In a telescopic lift, the inner column rides on the outer one. A part is needed between the guide blocks and the inner column, and it is also where the belt pulls.

From the middle of the four blocks:
- Blocks at ±30 across and ±70 up, M5 threads 32 across and 36 up, 6 deep, all on one side.
- On the opposite side, a square tube of 80 x 80 x 4 lies against the part, centred. It must come off without touching the blocks.
- Belt anchor on the block side, 83 to the right and 1 down: four M5 screws, 31 across and 40 up.
- Column, head and load weigh 235 N. The belt pulls up to 740 N.
- To the right there is room up to 120, to the left up to 70, as the head's 8 mm air hose hangs in a loop 78 out.
- One per lift, 40 lifts a year.

The tube lies right over half of the block screws, and that decides the shape. The part is a flat plate of 12 mm, with the sixteen M5 screws sunk 5.5 mm into it. Their 5 mm heads end below the surface, and the tube seats flat.

Four M8 threads through the plate, 44 x 56 apart, hold the tube. They lie between the block screws, so the column can be taken off while the guides stay together.

The plate reaches 110 to the right for the belt anchor's threads, but only 62 to the left, where nothing but the blocks needs it. It is 230 high. The belt's offset gives up to 740 N x 0.083 m = 61 N m, which the blocks, 140 apart, take as about 440 N.

Outline by laser in 6061-T6, then milled holes and anodising.

The plate has 24 holes, and without them it would hold neither blocks, tube nor belt. Measured from the middle of the four blocks and seen from their side, they are:
- Sixteen 5.5 mm holes, ±14 and ±46 across, ±52 and ±88 up, each with a 9.5 mm counterbore 5.5 deep from the tube's side.
- Four M8 threads right through, ±22 across and ±28 up.
- Four M5 threads right through, 67.5 and 98.5 to the right, 19 up and 21 down.

CAD program (CadQuery, mm):

```python
"""Slide plate. The origin is the middle of the four blocks, on the tube's face:
the tube lies on z = 0 and the blocks on z = 12. Seen from the blocks, x runs to the right and y up."""

import cadquery as cq

SLIDE_PLATE = (-62, 110, 230)
SLIDE_T = 12
# threads are cut at their full diameter
BLOCK_SCREWS = [(x, y) for x in (-46, -14, 14, 46) for y in (-88, -52, 52, 88)]
TUBE_SCREWS = [(x, y) for x in (-22, 22) for y in (-28, 28)]
BELT_SCREWS = [(x, y) for x in (67.5, 98.5) for y in (-21, 19)]

result = (
    cq.Workplane("XY")
    .box(SLIDE_PLATE[1] - SLIDE_PLATE[0], SLIDE_PLATE[2], SLIDE_T, centered=(False, True, False))
    .translate((SLIDE_PLATE[0], 0, 0))
    .edges("|Z").fillet(6)
    .pushPoints(BLOCK_SCREWS).circle(9.5 / 2).cutBlind(5.5)
    .pushPoints(BLOCK_SCREWS).circle(5.5 / 2).cutThruAll()
    .pushPoints(TUBE_SCREWS).circle(8 / 2).cutThruAll()
    .pushPoints(BELT_SCREWS).circle(5 / 2).cutThruAll()
)
```
